The front of a heated, light-tight measuring chamber leaks a little light and heat. A cladding has to stop both. Datum: x from the chamber's left side, z from its underside (mm).

- The chamber is 400 wide. Its front is flat aluminium, 102 high, from x 6 to 394; beside it the corners are open, but backed by foam strips from z 2 to 102. A 3 mm lid lies on top, flush in front.
- Rod ends show in 6.2 mm holes, round 6 mm rods, at x 236 and 261, z 29 and 80.5.
- The next unit's underside is at z 110. The gap between lid and unit should be screened from the front.
- An outer cover stands 8 mm in front and swings away; it must not rub. Below it, a fixed rim reaches up to z 7.
- The chamber runs at up to 40 °C, the room at 15 °C or more. There is no load.
- 150 a year.

One plain sheet does both jobs. Black self-adhesive foam lies flat on the aluminium, so it closes the 0.1 mm gaps round the four rod ends and the joint under the lid without any fastener.

It is 400 mm wide, like the chamber, so that it also covers the open corners, and runs from z 9, 2 mm above the fixed rim, to z 110. Below z 9 the metal stays bare, and only the strips behind close the corners. Its upper edge is level with the next unit's underside, and so hides the gap above the lid.

At 5 mm thick it leaves 3 mm to the outer cover. With a conductivity of about 0.04 W/mK it adds 0.005 / 0.04 = 0.125 m²K/W to the bare metal.

The outline is a rectangle with 1 mm corners, cut by laser from the sheet without a die.

The model, in FreeCAD:

```python
"""Front foam.

The origin is the whole machine's: the chamber's left side lies at x = 14,
its front at y = 12 and its underside at z = 56. SEAM_Z is the fixed rim's top.
"""

import FreeCAD as App
import Part
from FreeCAD import Vector

SEAM_Z = 63
BOX_X = (14, 414)
CHAMBER_Y = 12
MODULE_Z = 166

foam = Part.makeBox(
    BOX_X[1] - BOX_X[0],
    5,
    MODULE_Z - (SEAM_Z + 2),
    Vector(BOX_X[0], CHAMBER_Y - 5, SEAM_Z + 2),
)
corners = [e for e in foam.Edges if e.BoundBox.YLength > 4]
foam = foam.makeFillet(1, corners)

result = foam
Part.show(result)
```
